Design the upper half of a model excavator's turntable, which turns with the deck above it. The deck's flat underside has M4 holes at (0, ±20) and (−10, 10) mm from the turning axis, and a screw head 6.4 mm across at (20, 20). Below, 5 mm from the deck, the part slides on an ABS ring whose rim runs from 47.2 to 49.8 mm in diameter; the ring has a 13.3 mm socket, open from 0.2 to 1.9 mm below the sliding face. An M4 hexagon bolt hangs through the centre, its head 7 mm across flats and 2.8 mm high, and pulls with 40 N. Its nut is set from below, where nobody can hold the head. Needed yearly: 10,000.

The bolt's head must not turn and must not touch the deck. A hexagon pocket in the top face, 7.2 mm across flats and 3.8 mm deep, keys it and sinks it 1 mm. A central boss gives the pocket its depth and leaves 2.7 mm under the head.

The same boss, 13 mm in diameter, runs 1.5 mm past the rim into the ring's socket and centres the turntable. It has about 0.13 mm of play all round and stops 0.4 mm above the socket's seat, so the bolt presses only the rims together.

I choose moulded acetal, which slides dry on ABS. The outside is 50 mm, just inside the neighbouring screw head. The floor is 2.2 mm thick; a nut and screw end on it reach 4.8 mm, so they stay inside the 5 mm rim.

Walls have 1° of draft. The pocket is cored from the opposite mould half.

CAD program (CadQuery, mm):

```python
"""Slew disc. Turns with the deck. Its boss pilots in the ring, and a hexagon pocket keys the head of the king bolt.
Drawn upside down: the face against the deck lies on z = 0, and z points down to the ring."""

import math
import cadquery as cq

PITCH = 10
GAP = 0.2  # play of the bolt's head in its pocket, across flats
NUT_AF = 7
BORE = 4.3
DRAFT, WALL, ROOT_R = 1, 1.5, 0.4
SLEW_D, SLEW_H, SLEW_FLOOR, SLEW_SCREW_R = 50, 5, 2.2, 2 * PITCH
SLEW_BOSS_D, SLEW_PILOT, SLEW_POCKET_AF, SLEW_POCKET = 13, 1.5, NUT_AF + GAP, 3.8


def lean(height, draft=DRAFT):
    return height * math.tan(math.radians(draft))


def turned(*outline):
    """A body of revolution about z, from its (radius, z) outline."""
    return cq.Workplane("XZ").polyline(outline).close().revolve(360, (0, 0, 0), (0, 1, 0))


def roots(piece, z):
    """The circles round the z axis at that height, where walls and bosses rise from a floor."""
    return piece.edges("%CIRCLE").filter(lambda edge: abs(edge.Center().z - z) < 0.01 and edge.radius() > BORE / 2 + 0.1)


def slew_dish():
    """Floor on z = 0, the thrust rim above it, and holes on a 10 mm grid."""
    rim, slope = SLEW_D / 2, lean(SLEW_H)
    return (
        turned((BORE / 2, 0), (rim, 0), (rim - slope, SLEW_H), (rim - WALL + slope, SLEW_H), (rim - WALL, SLEW_FLOOR), (BORE / 2, SLEW_FLOOR))
        .copyWorkplane(cq.Workplane("XY", origin=(0, 0, SLEW_H)))
        .polarArray(SLEW_SCREW_R, 0, 360, 4)
        .hole(BORE)
        .rarray(2 * PITCH, 2 * PITCH, 2, 2)
        .hole(BORE)
    )


boss, top = SLEW_BOSS_D / 2, SLEW_H + SLEW_PILOT
piece = slew_dish().union(
    turned((BORE / 2, 0), (boss + lean(top), 0), (boss, top - 0.3), (boss - 0.3, top), (BORE / 2, top))
)
piece = roots(piece, SLEW_FLOOR).fillet(ROOT_R)

pocket_af = SLEW_POCKET_AF + 2 * lean(SLEW_POCKET)
pocket = (
    cq.Workplane("XY")
    .polygon(6, pocket_af / math.cos(math.radians(30)))
    .extrude(SLEW_POCKET, taper=DRAFT)
)

result = piece.cut(pocket)
```
